The belly cover closes a 250 g drone from below and comes off for service. Datum: under the body's middle, x right, y ahead, z up, mm.

- Frame: rim at z 21, 49 mm wide at the rear and 56 in front, from y −67.5 to 44.6. Locating tabs 1.6 mm deep stand just inside it. Bosses for 1.7 mm tapping screws end at z 16.5, at (±7, 36.4) and (±5, −60.5).
- A hinge beam 12.2 mm wide crosses at y 26.4, down to z 13.8. Arm knuckles swing above z 19.5 between y 15.2 and 38.
- Main board: underside at z 16.5, with warm motor drives round y −8.
- Flow camera at (0, −40) and lamps at (±7, −50.5), each behind a 5 mm lens or opening.
- Ground: z 5.5 at y −60.5, rising 9.4° toward the tail. Two 6 mm pads, 1.5 thick, stand there at x ±14 and share the weight.
- Each folded front pod presses on a flank at y −54 with about 1 N.

100,000 a year, dry use.

A light shell that must come off calls for thin ABS, moulded with 0.9 mm walls that curve from upright at the rim to level at z 10.

The frame's bosses end 6.5 mm above that floor, so four hollow bosses rise to meet them. Each leaves 1.1 mm under the screw's head, which sits deep in a 3.8 mm recess, and has a 0.5 mm fillet at its root.

The sides are notched for the beam and the knuckles. These edges lean 3.2°, because the mould's halves shut against each other there. Thirty-six slots, 2 × 7.5 mm, cool the drives.

The ground lies only 4.5 mm under the floor at the rear, so two hollow feet about 3 mm tall are enough. Their soles are cut parallel to the ground for the pads. A 1 mm rib inside each flank at y −54 backs the spot on which a folded pod rests.

The part in CadQuery (millimetres):

```python
"""Belly cover."""

import math
import cadquery as cq

WALL, BELLY_WALL = 1, 0.9  # shells; the belly cover
BELLY_Z = 10
FLOOR_Z = 21
CLEAR_D = 1.9
HEAD_ROOM_D = 3.8
COVE, SHUT_OFF = 0.5, 3.2  # the radius in inside corners; the lean of an edge at which a mould's halves shut on each other
RAKE, GROUND_Z = 9.4, -4.5  # it stands as it hovers, nose up and with its thrust upright; the ground under the body's middle
HINGE_POCKET = [(44, 15.2, 0), (44, 38, 0), (21, 38, 9), (21, 15.2, 3)]
BAY_MOUTH_Y = -67.5
BELLY_SCREWS = [(7, 36.4), (5, -60.5)]
BELLY_BOSS_Z = 16.5
BELLY = {
    FLOOR_Z: [(27.7, 44.6, 4), (27.9, 35, 25), (24.6, 8, 22), (24.4, BAY_MOUTH_Y, 4)],
    16: [(26.4, 43.8, 5), (26.9, 33, 25), (24.1, 8, 22), (23.9, -67.2, 4.5)],
    12: [(23.4, 42.2, 6), (24.4, 30, 25), (22.3, 8, 22), (22.1, -66.4, 5)],
    BELLY_Z: [(19.8, 39.8, 6), (21, 27, 25), (19.6, 8, 22), (19.4, -65.2, 5)],
}
MAIN_BOARD_Z = 16.5
FLOW_Y = -40
LANDING_LAMP = (7, -50.5)
LENS_D = 5
REAR_FOOT, POD_REST_Y, FOOT_D, FOOT_H = (14, -60.5), -54, 6, 1.5
LUG_FACE = -1.8
LUG_D = 12.2
LUG_T = 3.9
ARMS = {"front": dict(pivot=(36.6, 26.4, 19.5))}
UPRIGHT = cq.Vector(0, math.sin(math.radians(RAKE)), math.cos(math.radians(RAKE)))
GROUND = cq.Plane(origin=UPRIGHT * GROUND_Z, xDir=(1, 0, 0), normal=UPRIGHT)


def whole(half):
    """An outline from its right half."""
    return [*half, *[(-x, y, r) for x, y, r in half[::-1]]]


def turns(corners):
    """Anticlockwise round an outline: each corner, the directions into and out of it, its turn and its radius."""
    if sum(a[0] * b[1] - b[0] * a[1] for a, b in zip(corners, corners[1:] + corners[:1])) < 0:
        corners = corners[::-1]
    points = [cq.Vector(x, y, 0) for x, y, _ in corners]
    for k, point in enumerate(points):
        into = (point - points[k - 1]).normalized()
        out = (points[(k + 1) % len(points)] - point).normalized()
        yield point, into, out, math.atan2(into.cross(out).z, into.dot(out)), corners[k][2]


def outline(corners, inset=0):
    """The wire of an outline of straights and arcs, drawn in by inset."""
    bends = []
    for point, into, out, turn, radius in turns(corners):
        along = into + out
        inward = cq.Vector(-along.y, along.x, 0).normalized()
        point = point + inward * (inset / math.cos(turn / 2))
        radius = radius and max(radius - math.copysign(1, turn) * inset, 0.3)
        reach = radius * abs(math.tan(turn / 2))
        bends.append((point - into * reach, into, point + out * reach, radius))
    edges = []
    for (_, _, last, _), (start, way, end, radius) in zip(bends[-1:] + bends, bends):
        edges.append(cq.Edge.makeLine(last, start))
        if radius:
            edges.append(cq.Edge.makeTangentArc(start, way, end))
    return cq.Wire.assembleEdges(edges)


def peg(at, d, z0, z1, draft=0.6):
    """A round boss or core pin, d across at z0 and narrowing toward z1."""
    length = abs(z1 - z0)
    base, way = cq.Vector(at[0], at[1], z0), cq.Vector(0, 0, math.copysign(1, z1 - z0))
    if draft:
        tip = d / 2 - length * math.tan(math.radians(draft))
        return cq.Workplane(obj=cq.Solid.makeCone(d / 2, tip, length, base, way))
    return cq.Workplane(obj=cq.Solid.makeCylinder(d / 2, length, base, way))


def boss(at, tip, root, d):
    """A boss d across at its tip, widening toward its root."""
    return peg(at, d + 2 * abs(root - tip) * math.tan(math.radians(0.6)), root, tip)


def twins(shape):
    """The shape and its mirror image on the left."""
    return shape.mirror("YZ", union=True)


def footed(post, z):
    """A boss with a fillet round its root, on a patch of the floor whose top lies at z."""
    box = post.val().BoundingBox()
    patch = (
        cq.Workplane("XY", origin=(box.center.x, box.center.y, box.zmin - 0.1))
        .rect(box.xlen + 2, box.ylen + 2)
        .extrude(z - (box.zmin - 0.1))
    )
    return post.union(patch).edges("%CIRCLE").edges("<Z").fillet(COVE)


def belly_body(inset=0):
    """The belly's outer body, or a room inset from it; the wall turns from upright at the rim to level at the bottom."""
    shifts = ((0, 1), (0.25, 1), (0.65, 0.9), (1, 0.6))  # up and inward
    wires = [
        outline(whole(half), inset * inward).moved(cq.Location(cq.Vector(0, 0, z + inset * up)))
        for (z, half), (up, inward) in zip(BELLY.items(), shifts)
    ]
    return cq.Workplane(obj=cq.Solid.makeLoft(wires))


def beam_notches():
    """The gaps in the belly's sides for the hinge beam and the front knuckles."""
    _, y, z = ARMS["front"]["pivot"]
    beam = (
        cq.Workplane("XY")
        .add(outline(HINGE_POCKET, -0.1))
        .toPending()
        .extrude(FLOOR_Z - (z - 0.4), taper=SHUT_OFF)
    )
    knuckle = (
        cq.Workplane("XY")
        .center(28, y)
        .rect(12, LUG_D + 1.4)
        .extrude(FLOOR_Z - (z + LUG_FACE - LUG_T - 0.2), taper=SHUT_OFF)
    )
    return [twins(notch.mirror("XY").translate((0, 0, FLOOR_Z))) for notch in (beam, knuckle)]


def rear_foot(inset=0):
    """A rear foot, or its hollow."""
    above_sole = cq.Workplane(GROUND).workplane(offset=FOOT_H + inset).rect(200, 200).extrude(50)
    return peg(REAR_FOOT, FOOT_D + 1 - 2 * inset, BELLY_Z + BELLY_WALL, 0, 3).intersect(above_sole)


ribs = twins(  # behind the spots on which the folded front pods rest
    cq.Workplane("XY", origin=(21, POD_REST_Y, BELLY_Z))
    .rect(12, 1)
    .extrude(MAIN_BOARD_Z - 1.8 - BELLY_Z, taper=0.7)
)
cover = belly_body().cut(belly_body(BELLY_WALL).cut(ribs))
cover = cover.union(twins(rear_foot())).cut(twins(rear_foot(WALL)))

for at in BELLY_SCREWS:
    post = boss(at, BELLY_BOSS_Z, BELLY_Z + 0.5, HEAD_ROOM_D + 2)
    cover = cover.union(twins(footed(post, BELLY_Z + BELLY_WALL)))
for at in BELLY_SCREWS:
    cover = cover.cut(twins(boss(at, BELLY_BOSS_Z - 1.1, BELLY_Z, HEAD_ROOM_D)))
    cover = cover.cut(twins(peg(at, CLEAR_D, BELLY_BOSS_Z, BELLY_Z, 0)))

for notch in beam_notches():
    cover = cover.cut(notch)

vents = (  # vents under the drivers
    cq.Workplane("XY", origin=(0, -8, BELLY_Z))
    .rarray(4.2, 9.5, 9, 4)
    .slot2D(7.5, 2, 90)
    .extrude(BELLY_WALL)
)
lenses = (
    cq.Workplane("XY", origin=(0, 0, BELLY_Z))
    .pushPoints([(0, FLOW_Y), LANDING_LAMP, (-LANDING_LAMP[0], LANDING_LAMP[1])])
    .circle(LENS_D / 2 + 0.04)
    .extrude(BELLY_WALL)
)
result = cover.cut(vents).cut(lenses)
```
